Inside a pipette's neck this part links the plunger above to a plastic piston bar below, and a return spring lifts it. Heights are from the neck's lower face, with the plunger up: the guide bore, reamed to 4 mm before hard anodising, runs from 0 to 23.5 mm; the spring, 4.6 mm inside and 5.8 mm outside, stands on the bore's upper end and must be held down to a length of 41.35 mm; the plunger's collar presses at 66.75 mm; and the piston bar is moulded round the lower end from -7.3 to -0.5 mm. The stroke is 18 mm, plus 0.5 mm upward when the head is off the handle, the greatest thrust is 12.9 N of spring and 2.4 N of seal drag, steam reaches 121 °C with everything in place, and 4,000 a year are needed.

The lower end must grip the plastic, so it is knurled at 4.1 mm over 6.8 mm. That is larger than the guide bore, so the rod can only enter the neck from below, and its upper end can have no fixed head to hold the spring. It is tapped M2.5 instead: a washer and screw go on after the spring. The rod is 72.15 mm long, which leaves 1.9 mm under the plunger's collar for washer and screw head.

The thread is 5.5 mm deep, with 0.7 mm of wall round it.

The running length is ground to 3.95 mm. This leaves 0.05 mm in the reamed bore, part of which the anodising takes up, and 0.3 mm all round inside the spring. The knurl stops 0.5 mm short of the neck, so it stays out of the bore even when the bar rises with the head off.

Strength is no issue: even all 15.3 N on the 7.3 mm² round the thread is 2.1 MPa. Stainless steel 303 is chosen because it cuts and taps cleanly and bears steam. The rod is turned from drawn bar.

The part in FreeCAD (millimetres):

```python
"""Pushrod. X runs upward from the rod's lower end, which lies 7.3 mm below the neck's lower face."""

import FreeCAD as App
import Part
from FreeCAD import Vector

OVERRUN = 0.25
BAR_X = 64
BAR_BOSS = 8
PUSHROD_D = 3.95
KNURL_D = 4.1
KNURL_L = 6.8
PUSHROD_X, ROD_THREAD, ROD_SCREW_L, ROD_SCREW_HEAD, WASHER_T = BAR_X + BAR_BOSS - KNURL_L, (2.5, 0.45), 5, 1.4, 0.5
VOLUME_NUT_X = 149.5
STOP_L = 2.5
SCREW_X = VOLUME_NUT_X - OVERRUN - STOP_L
COLLAR_L = 7.5
COLLAR_X = SCREW_X - COLLAR_L
PUSHROD_TOP = COLLAR_X - ROD_SCREW_HEAD - WASHER_T


def turned(*outline):
    """Revolves an outline of (x, radius) about the X axis."""
    points = [Vector(x, radius, 0) for x, radius in outline]
    section = Part.Face(Part.makePolygon(points + points[:1]))
    return section.revolve(Vector(0, 0, 0), Vector(1, 0, 0), 360)


length, r, (major, pitch) = PUSHROD_TOP - PUSHROD_X, PUSHROD_D / 2, ROD_THREAD
tapped, core = length - ROD_SCREW_L - 0.5, (major - pitch) / 2
# the thicker end is knurled; a screw and washer in the other carry the return spring
rod = turned((0, 0), (0, KNURL_D / 2), (KNURL_L, KNURL_D / 2), (KNURL_L, r), (length - 0.15, r), (length, r - 0.15), (length, major / 2),
             (tapped, major / 2), (tapped, core), (tapped - 1.4, core), (tapped - 2, 0))

result = rod
Part.show(result)
```
